An air cylinder opens and shuts each jaw of a bag gripper by way of one lever on the jaw's 25 mm shaft, which has two 8 mm keys standing 3 mm proud, above and below when the jaw is shut. The cylinder's pin then lies 100 mm from the shaft's axis, 30° inward from straight down, and swings 60° outward; it is a 12 mm shoulder screw whose 40 mm shoulder also passes through the cylinder's 20 mm eye alongside. The cylinder pushes with 3,016 N and pulls with 2,827 N, reversing at every bag; at two to a gripper, the year's need is 600.

At mid-swing the cylinder acts square to the lever: 3,016 N x 0.1 m = 302 N m, all through one hub and in both directions. On two keys, with 20 x 3 mm of contact each, that is 180 MPa. One key would see 360, above the yield of C45, so I cut two keyways and choose steel.

The screw's shoulder leaves 20 mm beside the eye, and that is the plate's thickness. I mill the lever from plate. An end mill would leave round corners in the keyways, on which the keys would jam, so a slotting tool in the same machine's locked spindle cuts those. Bore, keyways and pin hole then come from one setting, which keeps the 30° between keys and pin.

It tapers from 44 mm at the hub to 32 mm round the pin. Where it leaves the 56 mm hub it is about 41 mm deep and bends with 39 MPa. The end has rounded corners and reaches 16 mm past the centre of the 12 mm hole. A set screw from the side fixes its place along the shaft.

The model, in CadQuery:

```python
"""Jaw lever."""

import math
import cadquery as cq


def polar(r, degrees, centre=(0, 0)):
    return centre[0] + r * math.cos(math.radians(degrees)), centre[1] + r * math.sin(math.radians(degrees))


SHAFT_D = 25
JAW_KEY = (8, 7, 28)
KEYWAY_TOP = SHAFT_D / 2 + 3.3  # DIN 6885
ARM_T = 20
ARM_HUB_R = 28
LEVER_L, LEVER_SWING = 100, 30
LEVER_PIN = polar(LEVER_L, -90 - LEVER_SWING)
LINK_EYE_W = 20
LINK_SCREW = (12, LINK_EYE_W + ARM_T, 10, 16)


def lever_side():
    ways = [-90 - LEVER_SWING + a for a in (-90, -45, 45, 90)]
    return [polar(22, ways[0]), polar(22.5, ways[1], LEVER_PIN), polar(22.5, ways[2], LEVER_PIN), polar(22, ways[3])]


def keyed_arm(corners):
    """Keyed to the jaw's shaft, with a set screw between the keys."""
    arm = (
        cq.Workplane("XY")
        .polyline(corners)
        .close()
        .extrude(ARM_T)
        .edges("|Z")
        .filter(lambda e: e.Center().y < LEVER_PIN[1] / 2)
        .fillet(14)
    )
    hub = cq.Workplane("XY").circle(ARM_HUB_R).extrude(ARM_T)
    bore = cq.Workplane("XY").circle(SHAFT_D / 2).extrude(ARM_T)
    # two keys in each hub, above and below the shaft
    keyways = cq.Workplane("XY").rect(JAW_KEY[0], 2 * KEYWAY_TOP).extrude(ARM_T)
    set_screw = cq.Workplane("YZ", origin=(-ARM_HUB_R, 0, ARM_T / 2)).circle(8 / 2).extrude(ARM_HUB_R)
    return arm.union(hub).cut(bore).cut(keyways).cut(set_screw)


link_hole = cq.Workplane("XY").center(*LEVER_PIN).circle(LINK_SCREW[0] / 2).extrude(ARM_T)
lever = keyed_arm(lever_side()).cut(link_hole)

result = lever
```
